This part joins a furnace heater's leg to the electrode post below it, carrying up to 2,100 A and about 33 kg in argon at 20 mbar, with no metal allowed. From the post's axis and its flat 90 mm top end: an M36 bolt goes down the axis, and the leg stands outward of it with its underside 30 mm up, 140 mm wide, curved between radii of 410 and 450 mm about a furnace axis 335 mm inward. The leg has two M20 threads, 40 mm either side of centre and 70 mm up; a turning dish comes down to 95 mm, but only to 120 mm from 45 mm outward of the post's axis, the joint is made up before the heater is lowered in, and 200 are needed a year.

The leg needs support from below and a broad contact for current, so the foot is an L: a 30 mm plate that lies on the post and runs out under the leg, with an upright flange against the leg's inner face. It is milled from a graphite block.

The plate is 160 x 140 mm. At its weakest, across the 39 mm bolt hole, it has 101 x 30 = 3,030 mm², or 0.7 A/mm². It reaches 50 mm inward, enough to cover the post's end, and 110 mm outward, under nearly all of the 40 mm leg.

The flange is cut to the leg's 410 mm radius, so the faces meet over the full width instead of along a line. It is 25 mm thick at the middle and 19 mm at the edges. Two 22 mm holes give the M20 screws 1 mm a side. The flange ends 100 mm up, 20 mm under the dish at its lowest.

The part in CadQuery (millimetres):

```python
"""Heater foot."""

import cadquery as cq

HEATER_POST_R = 335
BOLT_HOLE, SCREW_HOLE = 39, 22
LEG_BORE = 820
LEG_W = 140
FOOT_TOE, FOOT_FACE, FOOT_T, FOOT_H = 50, 50, 30, 100  # from the bolt's axis
FOOT_HEEL = 110  # ledge under the leg
SCREW_Y, SCREW_UP = 40, 40  # on the leg

# upright flange, curved to the leg
flange = (
    cq.Workplane("XY", origin=(FOOT_FACE, 0, 0))
    .box(FOOT_HEEL - FOOT_FACE, LEG_W, FOOT_H, centered=(False, True, False))
    .intersect(
        cq.Workplane("XY", origin=(-HEATER_POST_R, 0, 0))
        .circle(LEG_BORE / 2)
        .extrude(FOOT_H)
    )
)

foot = (
    cq.Workplane("XY", origin=(-FOOT_TOE, 0, 0))
    .box(FOOT_TOE + FOOT_HEEL, LEG_W, FOOT_T, centered=(False, True, False))
    .union(flange)
    .copyWorkplane(cq.Workplane("XY"))
    .circle(BOLT_HOLE / 2)
    .cutThruAll()
    .copyWorkplane(cq.Workplane("YZ"))
    .pushPoints([(SCREW_Y, FOOT_T + SCREW_UP), (-SCREW_Y, FOOT_T + SCREW_UP)])
    .circle(SCREW_HOLE / 2)
    .cutThruAll()
)

result = foot
```
